In a child's prosthetic foot, a stiff core ends behind the toes in a nose 28 mm wide. Without help that nose would work its way through the foam sole. This part spreads its load and springs the toes back after each bend of up to 20 degrees.

Take the nose as x = 0, forward positive, and the foot's centre line as y = 0, big-toe side positive.

- The core's underside is flat for 40 mm behind the nose. The part must stay in place there while foam is moulded round both. Two channels open in the underside and run back from 2 mm behind the nose, each about 5 mm wide and centred 5 mm to either side of the centre line.
- Core to sole is 7 mm at the nose. Keep at least 4 mm of that as foam.
- The longest toes are on the big-toe side and end about 46 mm ahead of the nose.
- A display window thins the foam on the other side: beyond y = -2, stay within 8 mm ahead of the nose.

The nose presses with 590 N standing and 708 N at each step. We need 2,000 a year.

The part has to be stiff in tension yet bend with the toes, which points to cloth rather than a plate. I use three-ply rubberised canvas, 2 mm thick, with the warp along the foot. That leaves 5 mm of foam under it at the nose. The sole curves up to both sides of there, so the foam thins to about 4 mm under the back end of the strip and about 3 mm under its front end.

The strip is 34 mm wide, 3 mm beyond the nose at each side, so the load doesn't end at the nose's corners. It laps the core by 24 mm, which gives the glue 4 to 5 cm² beside the channels to hold it until the foam closes round it.

Ahead of the nose the outline splits. A tongue reaches 23 mm under the inner toes, which are the longest. On the outer side the strip stops after 4 mm, clear of the window. A slanted step joins the two, and 3 mm radii round all corners, so no sharp notch starts a tear. A steel-rule die cuts the flat outline in one stroke.

The model, in CadQuery:

```python
"""Toe belting. A flat strip, with x = 0 under the core's nose. The toes lie toward -X here, opposite to the brief's x."""

import cadquery as cq

BELT_THICK, BELT_WIDTH, BELT_LAP, BELT_CORNER = 2, 34, 24, 3  # the lap lies under the core
BELT_TOE, BELT_OUTER = 23, 4  # length ahead of the nose: the tongue under the inner toes, and the outer edge
TONGUE_Y, TONGUE_ROOT = -1, 8  # the tongue's outer side, and where that begins
BELT_OUTLINE = [(-BELT_OUTER, -BELT_WIDTH / 2), (BELT_LAP, -BELT_WIDTH / 2), (BELT_LAP, BELT_WIDTH / 2), (-BELT_TOE, BELT_WIDTH / 2),
                (-BELT_TOE, TONGUE_Y), (-TONGUE_ROOT, TONGUE_Y), (-BELT_OUTER, TONGUE_Y + BELT_OUTER - TONGUE_ROOT)]

belting = (
    cq.Workplane("XY")
    .polyline(BELT_OUTLINE)
    .close()
    .extrude(BELT_THICK)
    .edges("|Z")
    .fillet(BELT_CORNER)
)

result = belting
```
